Gear case for a hull crawler's brush tool, flooded with sea water; ten a year. Origin: leading spindle, underside; x across, y aft, z up; positions x/y.

Spindles 0/0, ±59.4/59.4, ±118.8/118.8 and pinion 160.2/160.2 turn in Ø10 bushes, flange Ø15 × 1. Gears: module 1.5, 56 teeth, 7.8 wide; pinion 22 teeth, 8 wide, 0.5 higher. A flat lid covers the top, its bush flanges hanging 1 mm down over the five spindles. A metal plate covers the underside.

The tool swings on Ø6 screws along x, at y 245, z 6.5, in forks 22.5 wide at x ±152.

M4 through: ±116/62.2, ±62.2/116, ±50.9/8.5, 181.4/181.4, 134.2/175.2, 175.2/134.2, −152/187. M4, heads flush on top: ±152/209, ±152/227. Pins Ø3: ±108.9/69.3.

Tyres stand at x ±199. A snag pushes each pivot back with 124 N.

Gear centres decide whether the train runs freely, so pockets, bush bores and outline are all cut in one set-up from one piece. Acetal suits that, and sea water does not harm it.

The case is 13 mm thick: a 3 mm floor and a 10 mm room. Two bush flanges and a gear take 9.8 mm, which leaves 0.2 mm of play. The gears' tips are Ø87 in pockets of Ø89. These run into each other where the teeth mesh. Round the nose 3.5 mm of wall remain.

The outline is a chevron that follows the spindles, with its left arm longer, for the pinion. It ends at x 192, 7 mm from the tyre.

Two arms, 22 mm wide, run back into the forks with 0.5 mm of play. They belong to the case, so nothing can work loose between gears and pivot. Each 6.1 mm bore is reamed across the full arm; 124 N on 6 × 22 mm is only 0.9 MPa. The underside's plate stiffens the arms through the flush screws.

The part in FreeCAD (millimetres):

```python
"""Gear case. The origin lies 37 aft of the leading spindle, so y is 37 less here than in the brief; z = 0 is the underside."""

import math
import FreeCAD as App
import Part
from FreeCAD import Vector

DOWN = (0, 0, -1)
SIDES = (1, -1)
CLEARANCE = {2: 2.4, 3: 3.4, 4: 4.5, 5: 5.5, 6: 6.6}  # ISO 273, medium
SUNK_HEAD = 2.24  # ISO 10642: head over thread
SPRING_PIN_D = 3
CAP_SCREW_R = 30
NOSE_Y, NOSE_R, CHEVRON = -37, 48, 45  # leading brush; the arms run back at this angle
SOLE_Z = 37
SOLE_T = 4
CASE_T = 13
CASE_Z = SOLE_Z + SOLE_T
COVER_SCREW_OFF = 30  # the case's two front screws, off the arms' middle lines
CASE_FLOOR, CASE_END_X, CASE_END_Y, CASE_CORNER_R, CASE_SCREW_OFF, CASE_PIN_OFF = 3, 192, 159, 12, 38, 28
MODULE = 1.5
GEAR_TEETH = 56
PINION_TEETH = 22
BRUSH_PITCH = MODULE * GEAR_TEETH
PINION_RUN = 2 * BRUSH_PITCH + MODULE * (GEAR_TEETH + PINION_TEETH) / 2
BUSH_D = 10
BASE_SCREW_ANGLES = (45, 150, -60)
SWING_Y, SWING_Z = 208, CASE_Z + CASE_T / 2  # the tool swings about this axis on two arms, so it can't cock
ARM_X, ARM_W, ARM_ROOT_Y, ARM_TAIL, ARM_SCREW_Y, ARM_ANODE_Y = 152, 22, 90, 9, (172, 190), 150
SWING_BORE = 6.1


def polar(radius, angle):
    return radius * math.cos(math.radians(angle)), radius * math.sin(math.radians(angle))


def on_arm(run, side=1, off=0):
    """A place on an arm of the chevron: so far from the leading brush, and off to its outer flank."""
    along, across = polar(run, CHEVRON), polar(off, CHEVRON - 90)
    return side * (along[0] + across[0]), NOSE_Y + along[1] + across[1]


def plain(at, along, d, depth):
    return Part.makeCylinder(d / 2, depth, Vector(*at), Vector(*along))


def countersunk(at, along, size, thickness):
    head_r = SUNK_HEAD * size / 2
    head = Part.makeCone(head_r, 0, head_r, Vector(*at), Vector(*along))
    return plain(at, along, CLEARANCE[size], thickness).fuse(head)


def uprights(shape, *points):
    """The upright edges that stand on these points."""
    return [
        e for e in shape.Edges
        if any(all(math.hypot(v.X - x, v.Y - y) < 0.01 for v in e.Vertexes) for x, y in points)
    ]


def arc(centre, start, end):
    """The arc about a centre that runs anticlockwise from start to end."""
    a, b = (math.atan2(p.y - centre.y, p.x - centre.x) for p in (start, end))
    half = App.Rotation(Vector(0, 0, 1), math.degrees((b - a) % (2 * math.pi)) / 2)
    return Part.Arc(start, centre + half.multVec(start - centre), end).toShape()


BRUSH_POINTS = [on_arm(abs(k) * BRUSH_PITCH, 1 if k > 0 else -1) for k in range(-2, 3)]
PINION_AT = on_arm(PINION_RUN)


def both_sides(points):
    return [(side * x, z) for side in SIDES for x, z in points]


CASE_SCREW_POINTS = [on_arm(1.5 * BRUSH_PITCH, side, flank * CASE_SCREW_OFF) for side in SIDES for flank in SIDES]
CASE_PIN_POINTS = [on_arm(1.5 * BRUSH_PITCH, side, CASE_PIN_OFF) for side in SIDES]  # these pins keep the lid's bushes over the case's
BASE_SCREW_POINTS = [polar(CAP_SCREW_R, a) for a in BASE_SCREW_ANGLES]
CASE_BASE_POINTS = [(PINION_AT[0] + x, PINION_AT[1] + y) for x, y in BASE_SCREW_POINTS]
ARM_SCREW_POINTS = both_sides([(ARM_X, y) for y in ARM_SCREW_Y])
ARM_ANODE_AT = (-ARM_X, ARM_ANODE_Y)
COVER_SCREW_POINTS = [on_arm(BRUSH_PITCH / 2, side, COVER_SCREW_OFF) for side in SIDES]


def chevron_plate():
    """Two arms from a round nose; the left one runs on to carry the motor."""
    lead = NOSE_Y - NOSE_R / math.cos(math.radians(CHEVRON))
    notch = 2 * NOSE_Y - lead
    rise = math.tan(math.radians(CHEVRON))
    motor_end = [(CASE_END_X, lead + CASE_END_X * rise), (CASE_END_X, CASE_END_Y), ((CASE_END_Y - notch) / rise, CASE_END_Y)]
    inner, outer = (on_arm(2 * BRUSH_PITCH, -1, off) for off in (-NOSE_R, NOSE_R))
    sides = Part.makePolygon([Vector(*p) for p in [outer, (0, lead), *motor_end, (0, notch), inner]])
    round_end = arc(Vector(*BRUSH_POINTS[0]), Vector(*inner), Vector(*outer))
    plate = Part.Face(Part.Wire([*sides.Edges, round_end])).extrude(Vector(0, 0, CASE_T))
    plate = plate.makeFillet(NOSE_R, uprights(plate, (0, lead)))
    plate = plate.makeFillet(CASE_CORNER_R, uprights(plate, *motor_end))
    return plate.makeFillet(CASE_CORNER_R / 2, uprights(plate, (0, notch)))


def swing_plate():
    """The chevron with the two arms on which it swings."""
    end = SWING_Y + ARM_TAIL
    arms = [
        Part.makeBox(ARM_W, end - ARM_ROOT_Y, CASE_T, Vector(x - ARM_W / 2, y, 0))
        for x, y in both_sides([(ARM_X, ARM_ROOT_Y)])
    ]
    plate = chevron_plate().fuse(arms).removeSplitter()
    flanks = [ARM_X + side * ARM_W / 2 for side in SIDES]
    roots = [(x, CASE_END_Y) for x in flanks] + [(-x, BRUSH_POINTS[0][1] + math.sqrt(NOSE_R**2 - (x + BRUSH_POINTS[0][0]) ** 2)) for x in flanks]
    return plate.makeFillet(CASE_CORNER_R / 2, uprights(plate, *roots, *both_sides([(x, end) for x in flanks])))


CASE_HOLES = [plain((x, y, CASE_T), DOWN, CLEARANCE[4], CASE_T) for x, y in [*CASE_SCREW_POINTS, *COVER_SCREW_POINTS, *CASE_BASE_POINTS, ARM_ANODE_AT]]
CASE_HOLES += [countersunk((x, y, CASE_T), DOWN, 4, CASE_T) for x, y in ARM_SCREW_POINTS]
CASE_HOLES += [plain((x, y, CASE_T), DOWN, SPRING_PIN_D, CASE_T) for x, y in CASE_PIN_POINTS]
CASE_HOLES += [plain((x, y, CASE_FLOOR), DOWN, BUSH_D, CASE_FLOOR) for x, y in [*BRUSH_POINTS, PINION_AT]]
CASE_SWING_HOLES = [plain((side * (ARM_X + ARM_W / 2), SWING_Y, SWING_Z - CASE_Z), (-side, 0, 0), SWING_BORE, ARM_W) for side in SIDES]
GEAR_ROOM_R, PINION_ROOM_R = (MODULE * (teeth / 2 + 1) + 1 for teeth in (GEAR_TEETH, PINION_TEETH))
CUSP_R = 2


def cusp(a, a_r, b, b_r):
    """The rounded cusp to the right of the way from circle a to circle b: its centre, and where it touches a and b."""
    way = b - a
    d = way.Length
    a_reach, b_reach = a_r + CUSP_R, b_r + CUSP_R
    run = (d**2 + a_reach**2 - b_reach**2) / (2 * d)
    off = math.sqrt(a_reach**2 - run**2)
    centre = a + way * (run / d) + Vector(way.y, -way.x, 0) * (off / d)
    return centre, a + (centre - a) * (a_r / a_reach), b + (centre - b) * (b_r / b_reach)


def gear_room():
    """The room for the gears and the pinion, drawn anticlockwise: out along the front and back along the rear."""
    circles = [(Vector(x, y, CASE_FLOOR), GEAR_ROOM_R) for x, y in BRUSH_POINTS]
    circles.append((Vector(*PINION_AT, CASE_FLOOR), PINION_ROOM_R))
    lap = circles + circles[-2:0:-1]
    cusps = [cusp(*lap[i - 1], *lap[i]) for i in range(len(lap))]
    edges = []
    for i, (centre, start, end) in enumerate(cusps):
        following = cusps[(i + 1) % len(cusps)]
        edges.append(arc(centre, end, start))
        edges.append(arc(lap[i][0], end, following[1]))
    return Part.Face(Part.Wire(edges)).extrude(Vector(0, 0, CASE_T))


case = swing_plate().cut(gear_room())
case = case.cut(CASE_HOLES + CASE_SWING_HOLES)

result = case
Part.show(result)
```
